Design the piece that a mincer's clamp screw presses against the underside of a wooden table. Datum: the screw's shoulder, z = 0, upward positive.

The shoulder is a flat ring, 7 mm across outside. From it rises a 5 mm spigot, straight up to z = 3.1. After your piece is fitted, the spigot's end is flared to 6.8 mm and reaches z = 4.3; it must never touch the table. The screw turns while your piece stands still against the wood, and the flare has to keep it from falling off. The housing's upright is 26 mm from the screw's axis.

The force reaches 1,800 N. Keep the pressure on the wood below 6 MPa. It is wiped with a wet cloth. 20,000 a year.

The flared tip needs a hollow to hide in, so this is a dished washer. It is S355 sheet, 3 mm thick, stamped, pressed to shape and zinc plated.

The floor lies on the screw's shoulder. Its 5.3 mm hole turns freely on the spigot and is too small for the 6.8 mm flare. The 3 mm floor leaves 0.1 mm of play under the flare. The rim is raised by 4 mm, so the table is met at z = 7, 2.7 mm above the tip.

The outside is 34 mm, which leaves 9 mm to the upright. The rim is flat from 13.4 mm radius outward, an area of about 340 mm², so 1,800 N gives 5.3 MPa on the wood.

One thickness throughout and bends of 6 mm radius at mid-thickness let it be dished in one stroke without cracking.

The part in FreeCAD (millimetres):

```python
"""Clamp pad."""

import math

import FreeCAD as App
import Part
from FreeCAD import Vector

PAD_D, PAD_T, PAD_FLAT, PAD_RIM, PAD_DISH, PAD_HOLE = 34, 3, 13, 22.5, 4, 5.3

# Bends: centreline radius 2 * PAD_T, tangent to the flat, the cone and the rim
bend = 2 * PAD_T
slope = math.atan2(PAD_DISH, (PAD_RIM - PAD_FLAT) / 2)
setback = bend * math.tan(slope / 2)
flat_end = PAD_FLAT / 2 - setback
rim_start = PAD_RIM / 2 + setback

inner, outer = bend - PAD_T / 2, bend + PAD_T / 2
run, rise = math.sin(slope), 1 - math.cos(slope)
mid_run, mid_rise = math.sin(slope / 2), 1 - math.cos(slope / 2)

# underside, from the hole to the rim
b1 = Vector(PAD_HOLE / 2, 0, 0)
b2 = Vector(flat_end, 0, 0)
b2_mid = Vector(flat_end + outer * mid_run, 0, outer * mid_rise)
b3 = Vector(flat_end + outer * run, 0, outer * rise)
b4 = Vector(rim_start - inner * run, 0, PAD_DISH - inner * rise)
b4_mid = Vector(rim_start - inner * mid_run, 0, PAD_DISH - inner * mid_rise)
b5 = Vector(rim_start, 0, PAD_DISH)
b6 = Vector(PAD_D / 2, 0, PAD_DISH)

# top side, back to the hole
t1 = Vector(PAD_D / 2, 0, PAD_DISH + PAD_T)
t2 = Vector(rim_start, 0, PAD_DISH + PAD_T)
t2_mid = Vector(rim_start - outer * mid_run, 0, PAD_DISH + PAD_T - outer * mid_rise)
t3 = Vector(rim_start - outer * run, 0, PAD_DISH + PAD_T - outer * rise)
t4 = Vector(flat_end + inner * run, 0, PAD_T + inner * rise)
t4_mid = Vector(flat_end + inner * mid_run, 0, PAD_T + inner * mid_rise)
t5 = Vector(flat_end, 0, PAD_T)
t6 = Vector(PAD_HOLE / 2, 0, PAD_T)

curves = [
    Part.LineSegment(b1, b2),
    Part.Arc(b2, b2_mid, b3),
    Part.LineSegment(b3, b4),
    Part.Arc(b4, b4_mid, b5),
    Part.LineSegment(b5, b6),
    Part.LineSegment(b6, t1),
    Part.LineSegment(t1, t2),
    Part.Arc(t2, t2_mid, t3),
    Part.LineSegment(t3, t4),
    Part.Arc(t4, t4_mid, t5),
    Part.LineSegment(t5, t6),
    Part.LineSegment(t6, b1),
]
profile = Part.Face(Part.Wire([curve.toShape() for curve in curves]))

result = profile.revolve(Vector(0, 0, 0), Vector(0, 0, 1), 360)
Part.show(result)
```
